The upper end of a pool cleaner's bumper strap is held at the body's round neck, just under a nut that the owner unscrews by hand. Design the piece that holds it. Datum: the neck's axis and the top face of its flange, which has radius 26.5 mm.

- The nut's plain skirt, 48.1 mm across, turns inside this piece. Its grip begins 16.2 mm above the datum, where its ribs reach from 24.2 to 25.1 mm radius.
- At both sides the neck has an upright slot, 5.9 mm wide, open outward from 21 to 27 mm off the axis, with a round bottom 9.4 mm below the datum.
- The strap's eye is 6.1 mm wide with a radius of 4.6 mm. Its 5 mm cross pin lies 33.5 mm in front of the axis and 8 mm above the datum.
- Knocks of 20 N from any side; it must not turn with the nut.
- Sun and chlorinated water. It lifts off for service.
- Make 50,000 a year.

A loose ring does this without a fastener: the flange carries it and the nut's ribs overlap its top edge by about 0.5 mm. It is 15.85 mm high, which leaves 0.35 mm of play, so the nut turns without clamping it. The 48.8 mm bore clears the skirt, and the wall is 3.2 mm.

A sideways knock of 20 N at the eye gives 20 × 33.5 = 670 N·mm about the neck. Two keys, 5.4 mm wide, reach down into the slots and take about 13 N each. Their ends are round, like the slots.

In front, two cheeks 2.5 mm thick stand 6.4 mm apart, with 0.15 mm beside the eye on each side. Their 5.3 mm holes take the pin.

I mould it in PP, which is tough and indifferent to chlorine. Plain PP turns brittle in the sun, so it must be a UV-stabilised grade. The mould parts at half height, so ring and cheeks draft both ways, and two side pins form the holes.

The model, in CadQuery:

```python
"""Collar. Z runs up the neck's axis, with the top face of the neck's flange at Z = 366; +Y is the front."""

import math
import cadquery as cq

DRAFT = 1
KEY_Z = 359.5
KEY_W = 5.6
STRAP_EYE_HIGH = (33.5, 374)
EYE_D, EYE_R, CHEEK_GAP, CHEEK_T = 5.3, 5, 6.4, 2.5
COLLAR_Z, COLLAR_BORE_R, COLLAR_R = (366.15, 382), 24.4, 27.6


def turned(*corners):
    """A solid of revolution about Z from its corners: (radius, z)."""
    return cq.Workplane("XZ").polyline(corners).close().revolve(360, (0, 0), (0, 1))


def cheeks(eye, root, parting):
    """Two cheeks with a cross hole, between which an end of the strap is pinned; they taper away from the height parting."""
    y, z = eye
    profile = (
        cq.Workplane("YZ", origin=(-10, 0, 0))
        .moveTo(y, z + EYE_R)
        .lineTo(root, z + EYE_R + 0.6)
        .lineTo(root, z - EYE_R - 0.6)
        .lineTo(y, z - EYE_R)
        .threePointArc((y + EYE_R, z), (y, z + EYE_R))
        .close()
        .moveTo(y, z)
        .circle(EYE_D / 2)
        .extrude(20)
    )
    plates = (
        cq.Workplane("XY", origin=(0, y, parting))
        .rarray(CHEEK_GAP + CHEEK_T, 1, 2, 1)
        .rect(CHEEK_T, 40)
        .extrude(18, taper=DRAFT)
        .mirror("XY", (0, 0, parting), union=True)
    )
    return profile.intersect(plates)


def make_collar():
    (low, high), middle = COLLAR_Z, STRAP_EYE_HIGH[1]
    key_r, key_top = KEY_W / 2 - 0.1, low + 1
    neck_r = key_r - (key_top - KEY_Z) * math.tan(math.radians(DRAFT))
    keys = (
        cq.Workplane("YZ", origin=(-30, 0, 0))
        .moveTo(0, KEY_Z)
        .circle(key_r)
        .extrude(60)
        .polyline([(-neck_r, KEY_Z), (neck_r, KEY_Z), (key_r, key_top), (-key_r, key_top)])
        .close()
        .extrude(60)
        .intersect(turned((COLLAR_BORE_R + 0.5, KEY_Z - 4), (COLLAR_R - 0.9, KEY_Z - 4), (COLLAR_R - 0.5, key_top), (COLLAR_BORE_R + 0.2, key_top)))
    )
    collar = (
        turned((COLLAR_BORE_R + 0.15, low), (COLLAR_R - 0.3, low), (COLLAR_R, middle), (COLLAR_R - 0.4, high), (COLLAR_BORE_R + 0.15, high), (COLLAR_BORE_R, middle))
        .faces(">Z")
        .edges(cq.selectors.RadiusNthSelector(-1))
        .fillet(1.6)
    )
    return collar.union(keys).union(cheeks(STRAP_EYE_HIGH, COLLAR_BORE_R + 1, middle))


result = make_collar()
```
